The rear opening of a welded cabinet tends to lean sideways when the machine above it works. Each of its two upper corners needs a small stiffener, 40 pieces a year in all.

- Datum: the inside corner where the post's side face meets the underside of the rail. The faces are square to each other and 80 deep, and both tubes have 3 mm walls.
- Seen from inside the cabinet, the tubes' edges are rounded by 3 mm, so contact starts 3 in from their inner faces. An opening door sweeps everything beyond 33.
- Load: 31 N m at the corner, in both directions.
- It is painted together with the frame.

A flat plate set into the corner, in the plane of the leaning, is the plainest stiffener. It is 30 mm along the rail, 25 mm down the post and 5 mm thick. That thickness fits easily between the tubes' rounding and the door's sweep.

Its upper corners are snipped, which leaves 18 mm of edge to weld on the rail and 19 mm on the post. If the shorter edge, 18 x 5 mm, took the whole moment in bending, it would see 31,000 / (5 x 18² / 6) = 115 N/mm². S235 bears that, and the welded tubes carry much of the load anyway.

S235 matches the tubes for welding. The outline is a laser-cut rectangle, welded along two edges, with 6 x 6 mm snipped off both upper corners. A square corner would land on the weld between rail and post, whose bead is about 4 mm wide on each face, so the plate couldn't seat on both tubes. With both corners snipped, the same plate fits left and right without being turned over. A triangle would save only about 14 g a piece.

The model, in CadQuery:

```python
"""Gusset.

The origin is the middle of the upper edge, 15 along the rail from the corner of post and rail.
x runs along the rail and z up; y runs toward the door, from 3 behind the tubes' inner faces.
"""

import cadquery as cq

TAB_T = 5
GUSSET_W, GUSSET_H = 30, 25  # in the upper corners of the rear opening
GUSSET_SNIP = 6  # clears the weld between rail and post


gusset = (
    cq.Workplane("XY", origin=(0, 0, -GUSSET_H))
    .box(GUSSET_W, TAB_T, GUSSET_H, centered=(True, False, False))
    .edges("|Y and >Z")
    .chamfer(GUSSET_SNIP)  # both upper corners, so that it fits left and right
)

result = gusset
```
